Under a micro servo's 12 × 22.8 mm metal case, this cover encloses the electronics and takes the heads of the four screws that hold the body together. Measured down from the seam, it clears a board 8.8 mm wide and 18.8 long (y = −10.05 to 8.7), cut back to a radius of 2.4 mm round each screw's axis, at 1.9 to 2.7 with solder ends to 2.9, and a 10 mm motor can, flattened to 8 mm along y, at y = −6.2 that ends at 1.8; the 1.4 × 22 mm screws stand at x = ±4.6, y = ±10, have heads of 2.3 × 0.9 mm, and must reach 19.2 above the seam. It locates in a step of the case, 11 × 12 mm and 0.8 deep, and lets out a soft grommet at the +y end with a neck 4.2 mm wide and 2.75 high, which the case squeezes to 2.4, and a flange 6 mm wide and 1.2 thick behind the wall; up to 6 mm of depth is free, and the servo must survive a 1 m drop.

The screw length sets the level of the heads: 22 − 19.2 puts them 2.8 mm below the seam. With 0.9 mm heads and a little room below them, the piece is 3.9 mm deep. Corner reliefs 1.1 mm high leave the heads open to a screwdriver and 0.2 mm inside the base.

PA6-GF30 insulates the board and is tough enough to be worth drop-testing at a 0.8 mm floor. The cover is moulded with its parting at the rim. The grommet's notch is open at the top, so no slide is needed.

The board's well is 9.4 × 20.7 mm and bends round the reliefs with 0.8 mm of wall. Above a ledge it widens for the motor. There the rear screw holes open toward the can, since no full wall fits between them, and the heads bear on 0.8 mm of plastic.

Two lips, 7.8 mm long and 0.7 high, enter the step with 0.08 mm of play at each side.

The part in build123d (millimetres):

```python
"""Bottom cover. Its outer base lies on z = 0 and the seam at z = 3.9; z points up into the case."""

from build123d import *

WIDTH, LENGTH, CORNER_R = 12, 22.8, 0.5
LOW_SEAM = 3.9
THIN_WALL = 0.8
DRAFT = 0.6
INSIDE_R = 0.3
LEAD_IN = 0.3
ROOM = 0.1
MOTOR_Y = -6.2
MOTOR_SEAT_D = 10.2
SEAT_PLAY = 0.08
STEP_W = 11
STEP_H = 0.8
LIP_L = 7.8
RELIEF_H, RELIEF_R, FOOT_CHAMFER = 1.1, 1.3, 0.3
SCREW_X = 4.6
SCREW_Y = 10
SCREW_HOLE_D = 1.5
SCREWS = [(sx * SCREW_X, sy * SCREW_Y) for sx in (-1, 1) for sy in (-1, 1)]
WELL_W, WELL_L, LEDGE_Z = 9.4, 20.7, RELIEF_H + THIN_WALL
LEAD_PAD_Y = 7.5
NECK_W = 4.2
NECK_Z = 1.5
FLANGE_W = 6
UP = (Align.CENTER, Align.CENTER, Align.MIN)


def level(z):
    return Plane.XY.offset(z)


def drafted(outline, start_z, end_z, angle=DRAFT, end_r=0, end_chamfer=0):
    """The outline at start_z, drawn up or down to end_z; it narrows on the way by the angle, and its end is rounded or chamfered."""
    with BuildPart(mode=Mode.PRIVATE) as prism:
        with BuildSketch(level(start_z)):
            add(outline)
        extrude(amount=end_z - start_z)
        sides = [face for face in prism.faces() if abs(face.normal_at().Z) < 0.5]
        draft(sides, level(start_z), angle if end_z > start_z else -angle)
        end = prism.edges().group_by(Axis.Z)[-1 if end_z > start_z else 0]
        if end_r:
            fillet(end, end_r)
        if end_chamfer:
            chamfer(end, end_chamfer)
    return prism.part


def rear_slots(width):
    """The rear screws pass so near the motor that their holes are open toward it."""
    with BuildSketch(mode=Mode.PRIVATE) as slots:
        for x in (-SCREW_X, SCREW_X):
            SlotCenterPoint((0.75 * x, 0.25 * MOTOR_Y - 0.75 * SCREW_Y), (x, -SCREW_Y), width)
    return slots.sketch


def well(inset=0):
    """The room for the board, which keeps a full wall from the reliefs of the screw heads."""
    with BuildSketch(mode=Mode.PRIVATE) as outline:
        Rectangle(WELL_W - 2 * inset, WELL_L - 2 * inset)
        with Locations(*SCREWS):
            Circle(RELIEF_R + THIN_WALL + inset, mode=Mode.SUBTRACT)
        fillet(outline.vertices(), THIN_WALL / 2)
    return outline.sketch


lip_top = LOW_SEAM + STEP_H - ROOM
with BuildPart() as cover:
    with BuildSketch(level(LOW_SEAM)):
        RectangleRounded(WIDTH, LENGTH, CORNER_R)
    extrude(amount=-LOW_SEAM, taper=DRAFT)
    chamfer(cover.edges().group_by(Axis.Z)[0], FOOT_CHAMFER)

    # Lips that enter the middle case
    with BuildSketch(level(LOW_SEAM)):
        Rectangle(STEP_W - 2 * SEAT_PLAY, LIP_L)
    extrude(amount=lip_top - LOW_SEAM)
    chamfer(cover.edges().group_by(Axis.Z)[-1].filter_by(Axis.Y), LEAD_IN)

    # Room for the board, and above it for the motor's tail and the grommet's flange
    add(drafted(well(), lip_top, THIN_WALL, end_r=INSIDE_R), mode=Mode.SUBTRACT)
    with BuildSketch(level(LEDGE_Z)):
        with Locations((0, MOTOR_Y)):
            Circle(MOTOR_SEAT_D / 2 + ROOM / 2)
        with Locations((0, WELL_L / 2)):
            Rectangle(FLANGE_W + 2 * ROOM, WELL_L / 2 - LEAD_PAD_Y, align=(Align.CENTER, Align.MAX))
        Rectangle(WIDTH, WELL_L, mode=Mode.INTERSECT)
        add(rear_slots(SCREW_HOLE_D))
    extrude(amount=LOW_SEAM - LEDGE_Z, mode=Mode.SUBTRACT)

    # Notch for the grommet
    with Locations((0, WELL_L / 2, NECK_Z)):
        Box(NECK_W, 2 * (LENGTH - WELL_L), LOW_SEAM, align=UP, mode=Mode.SUBTRACT)

    # Corner reliefs for the screw heads
    with BuildSketch():
        with GridLocations(2 * SCREW_X + 2 * RELIEF_R, 2 * SCREW_Y + 2 * RELIEF_R, 2, 2):
            RectangleRounded(4 * RELIEF_R, 4 * RELIEF_R, RELIEF_R)
    extrude(amount=RELIEF_H, mode=Mode.SUBTRACT)
    with Locations(*[(x, y, LOW_SEAM) for x, y in SCREWS]):
        Hole(SCREW_HOLE_D / 2)

result = cover.part
```
